The shaft hangs from a hopper's lid and turns a flat comb that keeps powder from bridging. Heights are from the underside of the lower bearing. Two ball bearings, 8 × 16 × 5 mm, sit at 0 to 5 and 28 to 33 mm. Just below the lower one a lip seal runs on a 10 mm diameter. A drive knob with an 8 mm bore, 15 mm deep, starts at 33 mm, and its M4 set screw is at 40 mm. The comb is 1.5 mm stainless sheet with a slot 10 mm wide that straddles the shaft from 31 to 171 mm below the datum.

The drive is limited to 0.45 N m, and in the worst case all of it lands on the lowest comb tooth, 13.5 mm out and 177 mm down. The comb passes the glass at 3.8 mm. Powder and washing reach everything below the seal. We use 320 a year.

Since the comb is stainless sheet and everything is washed, the shaft is 304, which welds to it, and it is passivated after welding. It starts as round bar, with the flat for the knob milled on.

The lower part is 10 mm in diameter to fit both seal and slot. A shoulder at the datum stops the lower bearing. Above it the seat is 8.006 mm, a light press fit for both inner rings, and the end for the knob is eased to 7.98 mm. The flat, 8 mm long and 0.5 mm deep, lies under the set screw. The whole shaft is 218 mm long and stops 1 mm short of the knob bore's end.

The lowest tooth takes 450 / 13.5 = 33 N. At the lower bearing that bends the shaft with about 6,000 N mm, and an 8 mm section has 50 mm³: about 120 MPa, against a yield of about 205. The shaft gives about 0.9 mm at the tooth, well inside the 3.8 mm.

The model, in CadQuery:

```python
"""Stirrer shaft, knob end up. The underside of the lower bearing, from which the brief measures, is at z = 3."""

import cadquery as cq

SLIP = 0.02

SHAFT_FLAT = 0.5
STEM_TOP = 36
STIRRER_BEARING = (8, 16, 5)
STIRRER_D = 10
STIRRER_SEAT = 3
STIRRER_FOOT = -168
KNOB_BORE = 15
KNOB_SCREW_Z = 7
KNOB_FLAT = 8

top, r = STEM_TOP + KNOB_BORE - 1, STIRRER_D / 2
seat_r, stub_r = STIRRER_BEARING[0] / 2 + 0.003, (STIRRER_BEARING[0] - SLIP) / 2  # 8 k5 under the bearings
flat_x = STIRRER_BEARING[0] / 2 - SHAFT_FLAT

shaft = (
    cq.Workplane("XZ")
    .polyline([
        (0, STIRRER_FOOT),
        (r - 0.5, STIRRER_FOOT),
        (r, STIRRER_FOOT + 0.5),
        (r, STIRRER_SEAT - 0.4),
        (r - 0.4, STIRRER_SEAT),
        (seat_r, STIRRER_SEAT),
        (seat_r, STEM_TOP - 0.5),
        (stub_r, STEM_TOP),
        (stub_r, top - 0.5),
        (STIRRER_BEARING[0] / 2 - 0.5, top),
        (0, top),
    ])
    .close()
    .revolve(360, (0, 0), (0, 1))
)

knob_flat = (
    cq.Workplane("XY", origin=(flat_x, 0, STEM_TOP + KNOB_SCREW_Z))
    .box(6 - flat_x, 12, KNOB_FLAT, centered=(False, True, True))
)

result = shaft.cut(knob_flat)
```
